This part closes the back of a 60 mm robot joint drive, holds the rotor's rear bearing, and carries and cools the driver board. The datum is the housing's rear face; rearward is plus, and angles are as seen from behind.

1. Housing: bore 50.05 mm. On a 55 mm circle, four M3 screws at 45 degrees and every 90 on, two M2.5 at 90 and 270, and two 3 mm dowels at 30 and -30, the second with play in the housing. The M3 screws and the dowels go on into the next link, with up to 24 N m.
2. Bearing: 21 mm outside, from -4.5 to -0.5, free to slide. A spring washer behind it is squeezed to 0.7 mm. Through the middle runs an 8 mm cable tube, which turns with the output and ends at +8; it carries a magnet 14.8 mm across, from +2.6 to +6.6.
3. Coil heads end at -2.5, between 37 and 46 mm across.
4. Board: 48 mm, 1.6 mm thick, on a 1 mm pad, with two M2 screws on 41 mm at 90 and 270. Its socket tab, 18 mm wide, points to 0 degrees. A lid closes the space at +9.
5. Motor leads reach the board on a 43 mm circle at 108, 120, 132 and 225 degrees. Other solder joints lie 17 to 21 mm out at 180 degrees.
6. Yearly need: 8,000.

The bearing seat must be true to the housing's bore, so I turn both diameters on one piece of 7075, which also draws heat from the board.

A 50.02 mm spigot, 1.5 mm long, centres it. The bearing seat is 21.02 mm, so the outer ring slides under the spring washer. It is 4.7 mm deep: 4 for the bearing and 0.7 for the washer.

The web is 3 mm thick and stays 1 mm off the coils. Behind it a 49 mm well, 7.5 mm deep, takes pad and board. Holes through the web pass the motor's leads, and a 10 mm one clears the solder joints.

The rim round the well is 5.5 mm wide, to hold the 55 mm circle. The dowels are tight in 2.98 mm holes right through it; at 24 N m the one that fits the housing closely takes 24 / 0.0275 = 873 N. A 19 mm notch in the rim lets the plug in from the side.

The model, in build123d:

```python
"""Small end shield. The drive's output face is z = 0; the housing's rear face, from which the brief counts, is z = -50, and rearward is -Z."""

import math
from collections import namedtuple
from build123d import *

class Driver(namedtuple("Driver", "name d hole tube magnet screw_circle screw_angles phase_circle phase_step phase_hole lead_pitch relief mouth plug_level notch")):
    """One size of driver board, and the hollow axis that it lies round. Its bus socket opens toward +x, and the lead to the next module is soldered in at -x.
    tube, magnet: the cable tube and the encoder's magnet on it; relief: round the lead's solder joints; mouth, plug_level: the socket's radius, and its middle above the board."""
    bush = property(lambda b: b.tube + 2.6)
    screws = property(lambda b: ring(b.screw_circle, b.screw_angles))
    phases = property(lambda b: ring(b.phase_circle, (PHASE_ANGLE - b.phase_step, PHASE_ANGLE, PHASE_ANGLE + b.phase_step)))
    leads = property(lambda b: [(-LEAD_R, s * b.lead_pitch / 2) for s in (1, -1)])
    hall = property(lambda b: ring(b.phase_circle, [HALL_ANGLE])[0])


class Gears(namedtuple("Gears", "module sun planet od")):
    """Two like stages of four planets in one ring. sun, planet: their teeth; od: the ring's outside.
    The suns keep a rim of 1.3 tooth depths or more round the cable tube."""
    ring = property(lambda g: g.sun + 2 * g.planet)
    ratio = property(lambda g: round((1 + g.ring / g.sun) ** 2, 1))
    sun_d = property(lambda g: g.module * g.sun)
    ring_d = property(lambda g: g.module * g.ring)
    root_d = property(lambda g: g.module * (g.ring + 2.5))


class Size(namedtuple("Size", "name od circle screw nose race grip stator gap hub stack coil gear_end out_circle out_screw out_count pilot flange dowel_circle dowel_angle face wall gears driver")):
    """One size of joint module. Its output face is z = 0, and depths count back from there.
    circle, screw, nose: the housing's bolts and pilot; race: the output bearing's bore; grip: its outer ring's interference, which lasts when the housing is 50 K warmer; stator to coil: the motor;
    out_circle to dowel_angle: the output's bolts, pilot, mating diameter and dowel; face: a fork's inner face from the limb's middle; wall: of its sleeve."""
    race_od = property(lambda m: m.race + 16)
    nut = property(lambda m: m.race_od + 1)
    tube = property(lambda m: m.driver.tube)
    ratio = property(lambda m: m.gears.ratio)
    stage = property(lambda m: round((m.gear_end - CARRIER_END - 3.7) / 3, 1))  # the fast stage's face width; the slow one has twice that
    stack_at = property(lambda m: m.gear_end + 0.5 + m.coil)
    coil_end = property(lambda m: m.stack_at + m.stack + m.coil)
    case_end = property(lambda m: m.coil_end + 2.5)
    floor = property(lambda m: m.coil_end + 4)
    length = property(lambda m: m.coil_end + 12.5)
    waist = property(lambda m: m.stator + 4)


REAR_ANGLES = range(45, 360, 90)
LID_ANGLES = (90, 270)
DOWEL_ANGLES = (30, -30)
LEG_DRIVER = Driver("Large", 80, 20.2, 12, 19, 70, range(60, 360, 90), 72, 13, 3, 5.4, 14, 32, 4.1, 28)
ARM_DRIVER = Driver("Small", 48, 16, 8, 14.8, 41, LID_ANGLES, 43, 12, 1.75, 4.4, 10, 28.5, 2.3, 19)
SMALL = Size("Small", 60, 55, 3, 49, 30, 0.03, 50, 35, 26, 14, 4, 25, 23, 4, 3, 14, 33, 25, 85, 30, 2, Gears(0.4, 30, 40, 47.5), ARM_DRIVER)
CARRIER_END = 15
DOWEL_TIGHT = 2.98
JOURNAL_W = 4
JOURNAL_SEAT = 21.02
WAVE_T = 0.7
LID_T = 1
LEAD_R = 17
PHASE_ANGLE, HALL_ANGLE = 120, 225  # where the motor's leads reach the board
XT60_AT = (15.6, -4.5)
XT60_PITCH = 7.2
XT60_EARS = (6, 13.5)
X, Y, Z = Vector(1, 0, 0), Vector(0, 1, 0), Vector(0, 0, 1)
BELOW = (Align.CENTER, Align.CENTER, Align.MAX)


def side(origin, out, along=None):
    """A face of a piece: its z points out of the material."""
    return Plane(origin=origin, z_dir=out, x_dir=along or (Y if abs(out.X) > 0.9 else X))


def ring(d, angles):
    return [(d / 2 * math.cos(math.radians(a)), d / 2 * math.sin(math.radians(a))) for a in angles]


def holes(plane, spots, d, depth):
    with Locations(plane), Locations(*spots):
        Cylinder(d / 2, depth, align=BELOW, mode=Mode.SUBTRACT)


def block(x, y, z, mode=Mode.ADD):
    with Locations((sum(x) / 2, sum(y) / 2, sum(z) / 2)):
        Box(abs(x[1] - x[0]), abs(y[1] - y[0]), abs(z[1] - z[0]), mode=mode)


def outline_of(profile):
    """(radius, z) points of a turned profile, given as (diameter, depth) or (diameter, depth, chamfer)."""
    plain, points = [Vector(p[0] / 2, -p[1]) for p in profile], []
    for k, (corner, p) in enumerate(zip(plain, profile)):
        ends = (plain[k - 1], plain[(k + 1) % len(plain)])
        points += [corner + (end - corner).normalized() * p[2] for end in ends] if len(p) > 2 else [corner]
    return [(p.X, p.Y) for p in points]


def turned(profile, mode=Mode.ADD):
    with BuildSketch(Plane.XZ) as section:
        with BuildLine():
            Polyline(*outline_of(profile), close=True)
        make_face()
    revolve(section.sketch, Axis.Z, mode=mode)


def rear(depth):
    return side((0, 0, -depth), -Z)


XT60_PINS = [(XT60_AT[0], XT60_AT[1] + s * XT60_PITCH / 2) for s in (1, -1)]


def reliefs(driver):
    """Room under the board's solder joints, and the ways of the motor's leads: (spots, diameter)."""
    ears = [(XT60_AT[0] + XT60_EARS[0], XT60_AT[1] + s * XT60_EARS[1] / 2) for s in (1, -1)]
    return [(driver.phases, driver.phase_hole + 1.7), ([driver.hall], 4.5), ([(-12.8 - driver.relief / 2, 0)], driver.relief)] + [(XT60_PINS, 5.2), (ears, 3.4)] * (driver is LEG_DRIVER)


def shield_profile(m):
    boss, web, end = m.coil_end - 2, m.coil_end + 1, m.length - LID_T
    return [(JOURNAL_SEAT, boss, 0.3), (24.6, boss), (24.6, web), (m.stator + 0.02, web, 0.3), (m.stator + 0.02, m.case_end), (m.od, m.case_end), (m.od, end, 0.3),
            (m.stator - 1, end), (m.stator - 1, m.floor), (17.5, m.floor), (17.5, boss + JOURNAL_W + WAVE_T), (JOURNAL_SEAT, boss + JOURNAL_W + WAVE_T)]


m = SMALL

with BuildPart() as shield:
    turned(shield_profile(m))
    top = rear(m.length - LID_T)
    holes(top, ring(m.circle, REAR_ANGLES), m.screw + 0.2, 10)
    holes(top, ring(m.circle, LID_ANGLES), 2.7, 10)
    holes(top, ring(m.circle, DOWEL_ANGLES), DOWEL_TIGHT, 10)
    holes(rear(m.floor), m.driver.screws, 2, 3)
    for spots, d in reliefs(m.driver):
        holes(rear(m.floor), spots, round(d, 1), 3)
    block((m.stator / 2 - 6, m.od), (-m.driver.notch / 2, m.driver.notch / 2), (-m.floor, -m.length), Mode.SUBTRACT)  # for the bus plug

result = shield.part
```
